The right wing of our storytelling toy carries a cloud that children can feel. It leans 13 degrees anticlockwise as seen from the front.

Use the cloud's own centre on the wing's front face as datum, x to the right and y up as seen from the front. Its free field lies within x −13 to 10 and y −8 to 14, except for raised lines in the upper corners (left of x −8 above y 9, and right of x 9.5 above y 13) and a raised collar in the lower right one (right of x 9 below y −2.5). The ABS wall is 1.8 mm thick and may be pierced or recessed by 0.4 mm. Behind it lie 3.7 mm of space, reached only before the wing is closed. Two level ribs, 1.1 mm thick, cross that space at y −3.8 and y +4.3, and they can't be moved.

Expect picking fingers, and a test pull of 67 N. We'll need 30,000 of them yearly.

The shape is three round lobes on a flat base: two of 4.1 mm radius side by side, and one of 4.8 mm above them, slightly off centre. That makes a cloud 19.4 mm wide and 14.3 mm high, which stays inside the field when it leans. There are no thin points to break off.

The ribs decide the fixing. Two pegs stand 4.5 mm to either side of the centre, and with the lean their 4 mm heads still pass between the ribs. The third stands in the upper lobe, above the upper rib. The triangle stops the cloud from turning or tipping.

It is moulded in ABS with the 2.4 mm pegs in one piece, then staked with heat from behind: no loose fasteners, and about 5 MPa in the pegs if they share 67 N. It stands 2.0 mm proud with an edge rounded to 0.8 mm, and its foot sits in the 0.4 mm recess so that nails can't get under it.

The model, in build123d:

```python
"""Cloud, drawn upright about its own centre; it is turned 13 degrees anticlockwise when it is fitted.
z = 0 is its foot, on the floor of the recess, 0.4 mm behind the wing's front face.
The result is shown staked; make_cloud(staked=False) is the piece as moulded, with straight pegs."""

from functools import cache
from math import cos, pi, radians, sin, tan
from build123d import *

DRAFT = 0.6  # pegs
BOSS_DRAFT = 1
WING_WALL = 1.8
RELIEF = 0.3
ORNAMENT, ORNAMENT_EDGE = 2, 0.8
SEAT = 0.4
PEG_D = 2.4
PEG_HEAD = (4, 1.3)
ORNAMENTS = {"Small sun": (1, (21.5, 26.8), 0, [(0, 2.3), (0, -2.3)]), "Mountains": (1, (15.8, 3), 0, [(-3.4, -3.3), (9, -5.5), (4.5, 4.6), (-2.2, 12.5)]),
             "Large sun": (-1, (-21.3, 31), 0, [(4.5 * sin(k * 2 * pi / 3), 4.5 * cos(k * 2 * pi / 3)) for k in range(3)]),
             "Cloud": (-1, (-17.7, 6.6), 13, [(-4.5, 0), (4.5, 0), (1, 7.2)]), "Rainbow": (-1, (-16.7, -12.2), 11, [(-4.6, 0), (4.6, 0), (0, 4.7)])}
SMALL_SUN, LARGE_SUN = 9, 15
PEAKS = [(-11, -7.8), (13, -10.4), (4.4, 12.4), (1.9, 7.6), (-2.2, 20), (-5.4, 8.2), (-8, 12.8)]  # outline of the mountains, another ornament


def slope(angle):
    return tan(radians(angle))


def posts(places, d, tip, root, draft=BOSS_DRAFT, mode=Mode.ADD):
    """Round posts or holes along z, d across at the tip and growing toward the root."""
    long = abs(root - tip)
    radii = (d / 2, d / 2 + long * slope(draft))
    with Locations(*[(x, y, (tip + root) / 2) for x, y in places]):
        if draft:
            Cone(*(radii if root > tip else radii[::-1]), long, mode=mode)
        else:
            Cylinder(d / 2, long, mode=mode)


@cache
def ornament_outline(name):
    with BuildSketch() as outline:
        if name == "Mountains":
            Polygon(*PEAKS, align=None)
            for points, radius in ((PEAKS[:2], 1.8), (PEAKS[2::2], 1.3)):
                fillet([outline.vertices().sort_by_distance((*point, 0))[0] for point in points], radius)
        elif name == "Cloud":
            with Locations((-5.6, 0), (5.6, 0)):
                Circle(4.1)
            with Locations((0, -1)):
                Rectangle(11.2, 6.2)
            with Locations((1, 5.4)):
                Circle(4.8)
        elif name == "Rainbow":
            with BuildLine():
                bow = CenterArc((0, 0), 4.7, 0, 180)
                Line(bow @ 0, bow @ 0 - Vector(0, 1))
                Line(bow @ 1, bow @ 1 - Vector(0, 1))
                offset(amount=2.7)
            make_face()
        else:
            Circle((SMALL_SUN if name == "Small sun" else LARGE_SUN) / 2)
    return outline.sketch


def ornament(name, staked, lines=()):
    """A raised shape on pegs, whose ends are melted over inside the wing; before that they are longer by as much as the heads hold."""
    pegs, (head_d, head_high), wall = ORNAMENTS[name][3], PEG_HEAD, WING_WALL - SEAT
    with BuildPart() as piece:
        extrude(ornament_outline(name), SEAT + ORNAMENT, dir=(0, 0, 1))
        fillet(piece.faces().sort_by(Axis.Z)[-1].edges(), ORNAMENT_EDGE)
        for line in lines:
            with BuildSketch(Plane.XY.offset(SEAT + ORNAMENT - RELIEF)):
                for a, b in zip(line, line[1:]):
                    SlotCenterPoint((Vector(a) + Vector(b)) / 2, b, 0.6)
            extrude(amount=1, mode=Mode.SUBTRACT)
        posts(pegs, PEG_D, -wall - (0 if staked else head_high * (head_d / PEG_D) ** 2), 0, DRAFT)
        if staked:
            posts(pegs, head_d, -wall - head_high, -wall, 0)
    return piece.part


@cache
def make_cloud(staked=True):
    return ornament("Cloud", staked)


result = make_cloud()
```
